- Keeps an idler wheel central between the two legs of its fork; one sits at each side.
- Axle: 11.99 in diameter, standing still.
- On one side: the inner ring of a 6001 bearing, about 17.1 across its face. The seal and outer ring beyond that turn and must not be touched.
- On the other side: the flat face of the fork's leg, 3.0 from the bearing.
- The wheel, bearings and both spacers are lowered into the fork together before the axle is pushed through, so they need a little room.
- Load: only the belt's slight sideways push.
- 600 a year.

This is a ring that may touch only the bearing's standing inner ring. With that face 17.1 across, I make the outside 16.5 and keep clear of the seal.

The length is 2.8 in a gap of 3.0. The 0.2 lets the loaded wheel drop into the fork without forcing, and costs at most 0.4 of side float over both sides, which a toothed belt doesn't notice. A bore of 12.1 slips over the axle.

It is turned from 6061 bar and left bare; nothing rubs on it and the load is small. Edges are broken 0.3 so that no burr holds it off the bearing.

CAD program (CadQuery, mm):

```python
"""Axle spacer."""

import cadquery as cq

END_PLAY = 0.2  # for each spacer or shaft that is only shut in
IDLER_BEARING, IDLER_SEAT = (12, 28, 8), 9  # 6001
AXLE_SPACER_D = 16.5
FORK_GAP = 40
AXLE_SPACER_L = FORK_GAP / 2 - IDLER_SEAT - IDLER_BEARING[2] - END_PLAY


def sleeve(bore, outside, length, edge=0.3):
    return (
        cq.Workplane("XY")
        .circle(outside / 2)
        .circle(bore / 2)
        .extrude(length)
        .faces("|Z")
        .edges()
        .chamfer(edge)
    )


AXLE_SPACER = (IDLER_BEARING[0] + 0.1, AXLE_SPACER_D, AXLE_SPACER_L)

result = sleeve(*AXLE_SPACER)
```
